- Centre piece of a running robot's ankle. The foot pitches and rolls about it.
- Datum: the point where the two axes cross at right angles.
- Roll axis, fore and aft: the foot's two bearing blocks stand from 24 to 36 mm each way. Each holds a full-complement needle bearing for a 12 mm shaft, running directly on it, with a 1.5 mm thrust washer on the inner face.
- Pitch axis, crosswise: a 12 mm pin passes through and turns with this piece. The shin's fork leaves 24 mm between its cheeks.
- Travel: 50° toe up, 40° toe down, 30° roll each way.
- Load: up to 10 kN along the leg, from footfall and the ankle's pull rods together.
- Greased, unsealed, indoors. Four a year.

Needles run directly on this piece, so its journals must be hard and ground. It is turned from 42CrMo4, with the journals induction-hardened over a tough core.

Each journal takes half of 10 kN. The needles' middle lies 7.6 mm from the shoulder, so the root sees 5,000 × 7.6 / 170 = 224 MPa, which this steel carries in a smooth shaft. Aluminium would serve neither as a raceway nor at that stress.

If a journal met its shoulder in a square corner, running would start a crack there. So both roots have a 0.5 mm radius, hardened with the journal. The radius still raises the stress about 2.1 times, to 470 MPa, which the hardened steel carries. On it a square-edged washer would stand 0.14 mm off the shoulder, more than its play, so the washers' designer is asked for a 0.6 mm chamfer on both edges of their bore.

The shoulders stand at 22.4 mm, which leaves each 1.5 mm washer 0.1 mm of play. They are 20 mm across and swell by a cone to 29 mm in the middle, where the pin's hole takes metal away.

Two milled flats bring the width to 23.8 mm, so the body turns in the 24 mm fork with 0.1 mm each side. The pin's bore is 12.02 mm: the pin slides in and is bonded, so nothing is pressed through the finished joint.

CAD program (build123d, mm):

```python
"""Ankle cross. z is the roll axis, y the pitch axis."""

from build123d import *

LEAD_IN = 0.4
DOWEL_FREE = 0.02
END_PLAY = 0.1
CROSS_HALF, JOURNAL, BLOCK_AT, BLOCK_T = 12, 12, 24, 12
CROSS_WASHER = (JOURNAL + 0.3, 21, 1.5)
CROSS_SHOULDER = BLOCK_AT - CROSS_WASHER[2] - END_PLAY
ROOT_R = 0.5  # hardened with the journal; the washers' bores need a 0.6 chamfer to clear it
CROSS_END = [(JOURNAL, BLOCK_AT + BLOCK_T, LEAD_IN), (JOURNAL, CROSS_SHOULDER), (20, CROSS_SHOULDER), (20, 16), (29, 11)]
CROSS = [(0, BLOCK_AT + BLOCK_T), *CROSS_END, *[(d, -z, *c) for d, z, *c in CROSS_END[::-1]], (0, -BLOCK_AT - BLOCK_T)]
CUT = Mode.SUBTRACT
DOWN = (Align.CENTER, Align.CENTER, Align.MAX)


def chamfered(section):
    """The corners (radius, z) of a section, with its chamfers."""
    points, out = [Vector(d / 2, z) for d, z, *_ in section], []
    for k, (_, _, *size) in enumerate(section):
        here = points[k]
        out += [here + (other - here).normalized() * size[0] for other in (points[k - 1], points[(k + 1) % len(points)])] if size else [here]
    return [(p.X, p.Y) for p in out]


def polygon(points, radius=0):
    with BuildSketch() as sketch:
        with BuildLine():
            Polyline(*points, close=True)
        make_face()
        if radius:
            fillet(sketch.vertices(), radius)
    return sketch.sketch


def half_section(section):
    return Plane.XZ * polygon(chamfered(section))


def box(x0, x1, y0, y1, radius=0):
    return polygon([(x0, y0), (x1, y0), (x1, y1), (x0, y1)], radius)


def pad(sketch, start, end, mode=Mode.ADD, plane=Plane.XY):
    """Extrudes a sketch between two heights above a plane."""
    extrude(plane.offset(min(start, end)) * sketch, abs(end - start), dir=plane.z_dir, mode=mode)


def above(z, plane=Plane.XY):
    """A face that looks along the plane's normal; its holes and screws go in against it."""
    return lambda points: [plane.location * Pos(x, y, z) for x, y in points]


def holes(places, d, depth, lead_in=0):
    with Locations(*places):
        Cylinder(d / 2, depth, align=DOWN, mode=CUT)
        if lead_in:
            Cone(d / 2 - 0.1, d / 2 + lead_in, lead_in + 0.1, align=DOWN, mode=CUT)


bore = JOURNAL + DOWEL_FREE

with BuildPart() as cross:
    revolve(half_section(CROSS), Axis.Z)
    fillet([e for e in cross.edges().filter_by(GeomType.CIRCLE) if abs(abs(e.center().Z) - CROSS_SHOULDER) < 0.01 and e.radius < JOURNAL / 2 + 0.01], ROOT_R)
    pad(box(-20, 20, 0.1 - CROSS_HALF, CROSS_HALF - 0.1), -50, 50, Mode.INTERSECT)
    holes(above(CROSS_HALF - 0.1, Plane.XZ)([(0, 0)]), bore, 2 * CROSS_HALF, LEAD_IN)

result = cross.part
```
